A plate closes each cell stack of a home battery at the top, takes 3 kN of clamping when new and 30 kN after swelling, and ties the module to the cabinet; 4,000 a year. Measured from the module's back face, the stack's top and its middle, four M8 rods pass at 50.3 and 156.3 mm, 93.5 either side, each pair through a cross tube 40 wide and 218 long, and a rail behind has M6 threads 40 up and 30 either side, reached from the front, while stack height varies by 2 mm each way. At 208.5 mm, all 20 up, the front takes a retainer's two M6 bolts, 18 either side, with 3.3 kN forward in a 15 g shock, a central M6 hoisting eye, and a terminal post, 61.5 to the left or right by module, with a 50 x 24 mm foot and two M4 screws 38 apart.

Pressure, retainer, post and cabinet all meet here, so the plate is a tray of 3.04 mm S235 with four flanges folded up, cut by laser. The cross tubes span between the rods, and the flanges stiffen the sheet where the cells reach beyond the tubes.

The front flange is 32 mm high. The post's foot, 24 mm tall and centred 20 mm up, ends flush with its top and stays clear of the bend below. The rail's bolts, 40 mm up, can still be reached over it.

Holes for the post are cut on both sides of the middle, so one plate serves either module. Press nuts behind the flange take the retainer's bolts, and a shock of 3.3/2 = 1.65 kN a bolt pulls them onto the sheet.

The back flange is 52 mm high and has upright slots of 11 x 6.6 mm. Their 4.4 mm of extra length covers the stack's 2 mm either way.

CAD program (CadQuery, mm):

```python
"""Upper end plate. Its back flange bolts to the rail through slots; its facia takes the terminal post on either side.

The module's back face lies at x = 120 and the facia's front at x = -88.5; y = 0 is the middle and z = 0 the stack's top.
"""

import cadquery as cq

SIDES = (-1, 1)
THICK = 3.04
BEND = 3.5
CLEAR = {6: 6.6, 8: 9}
CLINCH_HOLE = {4: 5.4, 6: 8.7}
RAIL_X = 120
CELL_H = 204.5
POLE_PITCH = 123
BACK_LINER_T = 1
END_PLATE_W = 232
END_FLANGE = 27
TRAY_RELIEF = 10
CELL_BASE_X = RAIL_X - BACK_LINER_T
CELL_TOP_X, CELL_MID_X = CELL_BASE_X - CELL_H, CELL_BASE_X - CELL_H / 2
ROD_PITCH = (106, 187)
HEAD_H, HEAD_BOLT_Z, HEAD_BOLT_PITCH = 52, 40, 60
FACIA_H, EYE_H = 32, 20
RETAINER_X = CELL_TOP_X - 3
RETAINER_SCREW_PITCH = 36
POST_Z = 20
POST_SCREW_PITCH = 38


def at_x(x):
    """Workplane in y and z."""
    return cq.Workplane("YZ", origin=(x, 0, 0))


def channel(plane, start, end, start_h, end_h):
    """Section of bent sheet: a web on z = 0 with a flange turned up at each end."""
    outer = BEND + THICK
    return (
        plane.moveTo(start, start_h)
        .lineTo(start, outer)
        .tangentArcPoint((outer, -outer))
        .lineTo(end - outer, 0)
        .tangentArcPoint((outer, outer))
        .lineTo(end, end_h)
        .lineTo(end - THICK, end_h)
        .lineTo(end - THICK, outer)
        .tangentArcPoint((-BEND, -BEND))
        .lineTo(start + outer, THICK)
        .tangentArcPoint((-BEND, BEND))
        .lineTo(start + THICK, start_h)
        .close()
    )


def holes(plane, spots, d, reach=5):
    """Round holes to both sides of the plane."""
    return plane.pushPoints(spots).circle(d / 2).extrude(reach, both=True)


# Tray with its web on z = 0 and four flanges turned up, away from the cells; a wide round relief lies where two bends meet.
half, length = END_PLATE_W / 2, RAIL_X - RETAINER_X
inset = BEND + THICK + TRAY_RELIEF
plate = channel(cq.Workplane("XZ"), RETAINER_X, RAIL_X, FACIA_H, HEAD_H).extrude(half - inset, both=True)
sides = channel(at_x(RETAINER_X + inset), -half, half, END_FLANGE, END_FLANGE).extrude(length - 2 * inset)
plate = plate.union(sides).edges("|Z").edges("<Z").fillet(TRAY_RELIEF - 0.5)

rods = [(CELL_MID_X + i * ROD_PITCH[0] / 2, j * ROD_PITCH[1] / 2) for i in SIDES for j in SIDES]
plate = plate.cut(holes(cq.Workplane("XY"), rods, CLEAR[8]))
plate = plate.cut(holes(at_x(RETAINER_X), [(0, EYE_H)], CLINCH_HOLE[6]))  # for the hoist's eye bolt

head_slots = (
    at_x(RAIL_X)
    .pushPoints([(i * HEAD_BOLT_PITCH / 2, HEAD_BOLT_Z) for i in SIDES])
    .slot2D(11, CLEAR[6], 90)
    .extrude(5, both=True)
)
plate = plate.cut(head_slots)

posts = [((i * POLE_PITCH + j * POST_SCREW_PITCH) / 2, POST_Z) for i in SIDES for j in SIDES]
plate = plate.cut(holes(at_x(RETAINER_X), posts, CLINCH_HOLE[4]))
retainers = [(i * RETAINER_SCREW_PITCH / 2, EYE_H) for i in SIDES]
plate = plate.cut(holes(at_x(RETAINER_X), retainers, CLINCH_HOLE[6]))

result = plate
```
